Design the link between elbow and wrist of a camera robot.
- Datum: its elbow end, z = 0, which stands on the floor of a socket in the elbow casting. The socket is 84.1 mm in bore and 28 mm deep; its floor is open to 80 mm.
- At z = 412 mm it meets the stop face of a wrist fitting, 85 mm across, whose 80.9 mm spigot reaches 28 mm back into the link.
- Three radial pins secure each end, 12 mm from it, at 110, 180 and 250°. At the elbow, 4 mm shanks enter from the casting; at the wrist, 6 mm heads bear on the spigot.
- A wire bundle runs inside. A cable strap is tied round the outside at z = 238 mm.
- Brake stops bend it with up to 370 N m.
- A 98 N load, 626 mm from the datum, may sink 0.3 mm at most through its bending.
- Yearly need: 1,500.

The two ends need opposite seats: one enters a socket, the other receives a spigot. An 85 x 2.5 mm tube serves both, with 0.5 mm turned off the outside at the elbow and bored from the inside at the wrist. Both leave 0.05 mm for glue.

It is sawn from 6063-T6 tube. The 98 N load sinks about 0.2 mm through its bending. At the elbow the wall is 2 mm, and 370 N m gives 370,000 / (π × 41² × 2) = 35 MPa, or about 105 MPa beside a hole, below the yield of about 170 MPa.

The elbow seat is 28 mm long, as deep as the socket, and runs out in a small cone. The wrist seat is 29 mm, so the spigot can't bottom before the faces meet.

The holes are 4.4 mm at the elbow and 6.4 mm at the wrist, each 0.4 mm wider than what passes through. The pins therefore fit without matched drilling. The tube stays plain where the strap sits.

The part in CadQuery (millimetres):

```python
"""Forearm tube."""

import cadquery as cq

FOREARM = 572
FORE_D = 85
FORE_WALL = 2.5
BOND_LENGTH = 28
TUBE_SKIM = 0.5
TUBE_DOWEL = (4, 7)
TUBE_DOWEL_HEAD = (6, 2)
TUBE_DOWEL_PLAY = 0.4
TUBE_DOWEL_AT = 12
TUBE_DOWEL_ANGLES = (110, 180, 250)
WRIST_COLLAR = 44
BEND_MOUTH = 90
SMALL_PORT = 54
FORE_TUBE = FOREARM - (BEND_MOUTH - BOND_LENGTH) - SMALL_PORT - WRIST_COLLAR
CHAMFER = 0.5


def tube_dowels(z, d):
    """Three headed dowels, unevenly spaced, clock a bonded seat and back its glue. Each is tight in the fitting, where its head
    stops it, and 0.2 clear all round in the tube, where the glue fills the gap."""
    hole = cq.Workplane("YZ", origin=(0, 0, z)).circle(d / 2).extrude(FORE_D)
    holes = cq.Workplane()
    for angle in TUBE_DOWEL_ANGLES:
        holes = holes.add(hole.rotate((0, 0, 0), (0, 0, 1), angle))
    return holes.combine()


def forearm_tube_profile():
    """Turned outside for the elbow bend, and bored for the wrist collar."""
    r = FORE_D / 2
    bore = r - FORE_WALL
    seat = bore + TUBE_SKIM
    seat_end = FORE_TUBE - BOND_LENGTH - 1
    return [
        (bore, 0),
        (r - TUBE_SKIM - CHAMFER, 0),
        (r - TUBE_SKIM, CHAMFER),
        (r - TUBE_SKIM, BOND_LENGTH),
        (r, BOND_LENGTH + TUBE_SKIM),
        (r, FORE_TUBE),
        (seat + CHAMFER, FORE_TUBE),
        (seat, FORE_TUBE - CHAMFER),
        (seat, seat_end),
        (bore, seat_end - TUBE_SKIM),
    ]


# The dowels' tips enter at the elbow, their heads at the wrist.
result = (
    cq.Workplane("XZ")
    .polyline(forearm_tube_profile())
    .close()
    .revolve(360, (0, 0, 0), (0, 1, 0))
    .cut(tube_dowels(TUBE_DOWEL_AT, TUBE_DOWEL[0] + TUBE_DOWEL_PLAY))
    .cut(tube_dowels(FORE_TUBE - TUBE_DOWEL_AT, TUBE_DOWEL_HEAD[0] + TUBE_DOWEL_PLAY))
)
```
